Each drive wheel of a small cleaning robot turns on an axle that joins it to its last gear. Design that axle.

- Datum: the gearbox's inner face, z outward from the robot; the wheel lies at negative z.
- Two bushes of 5.04 mm bore stand at z 1 to 5 and z 15.2 to 19.2.
- The gear's hub grips from z 7.0 to 14.8, bore 5.42 mm.
- The wheel's hub grips from z −8.5 to −0.7, bore 4.44 mm.
- The wheel's middle lies at z −10.5. It carries 16 N in use; allow 160 N for a knock.
- Peak torque is 0.5 N·m, at up to 80 rpm.
- Both hubs are plastic and must never slip.
- The floor may be damp.
- Needed: 1,000,000 a year.

At a million a year, a stepped steel pin is headed from wire rather than turned, with almost no waste. C10C forms easily; 8 µm of passivated zinc protects it from damp.

The thickest part, 5.5 mm beside its knurl, sits between the bushes and takes the gear. Its shoulders at z 5.2 and 15.0 face the two bushes and leave 0.4 mm of end play in all. The journals are ground before plating and measure 4.98 mm over the zinc, with 0.06 mm of clearance. The wheel's seat steps down to 4.5 mm, so the hub slides on from its own end. Both seats need a knurl to hold in plastic. Smooth, and pressed into damp nylon at about 7 MPa, the wheel's seat would hold only 7 MPa × 99 mm² × 0.2 × 2.25 mm = 0.31 N·m of the 0.5 N·m, and less as the plastic creeps. So both seats have straight rolled knurls of 0.5 mm pitch, 4.65 mm over the crests for the wheel and 5.65 mm for the gear, which bite about 0.1 mm deep; the smaller one still passes through the 5.04 mm bush. In the wheel, 28 teeth bite over a length of 6.6 mm, and press on the nylon with 500 N·mm / (28 × 0.1 mm × 6.6 mm × 2.27 mm) = 12 MPa; damp, it yields at about 40 MPa. The gear's knurl ends short of both shoulders, which stay smooth for the bushes.

In a knock the wheel's seat bends most at the hub's edge, where the knurl's grooves, 0.2 mm deep, leave a core of 4.25 mm: 160 N × 9.8 mm over 7.54 mm³ gives 208 MPa. The journal in the inner bush sees about 180 MPa, and the cold-worked steel stands more than 300 MPa. Torque adds only 33 MPa of shear. The ends are tapered to lead into bush and hub.

CAD program (CadQuery, mm):

```python
"""Wheel axle."""

import cadquery as cq


def grooves(crest, count, z0, z1):
    """The grooves of a straight knurl, 0.2 deep under its crests' radius."""
    groove = (
        cq.Workplane("XY")
        .polyline([(0, 0), (0.25, -0.25), (0.25, 0.25)])
        .close()
        .extrude(z1 - z0)
        .val()
    )
    return (
        cq.Workplane("XY", origin=(0, 0, z0))
        .polarArray(crest - 0.2, 0, 360, count)
        .eachpoint(lambda loc: groove.moved(loc))
    )


# Rolling raises the crests of both knurls 0.075 above their seats
AXLE = [(0, -8.5), (1.95, -8.5), (2.25, -8), (2.25, -7.8), (2.325, -7.6), (2.325, -1), (2.25, -0.8), (2.25, -0.6), (2.49, -0.2), (2.49, 5.2),
        (2.75, 5.2), (2.75, 7.2), (2.825, 7.4), (2.825, 14.4), (2.75, 14.6), (2.75, 15), (2.49, 15), (2.49, 18.6), (2.2, 19), (0, 19)]
KNURLS = [(2.325, 28, -7.9, -0.7), (2.825, 35, 7.1, 14.7)]  # for the wheel and the gear

axle = cq.Workplane("YZ").polyline(AXLE).close().revolve(360, (0, 0), (0, 1))
for knurl in KNURLS:
    axle = axle.cut(grooves(*knurl))

result = axle
```
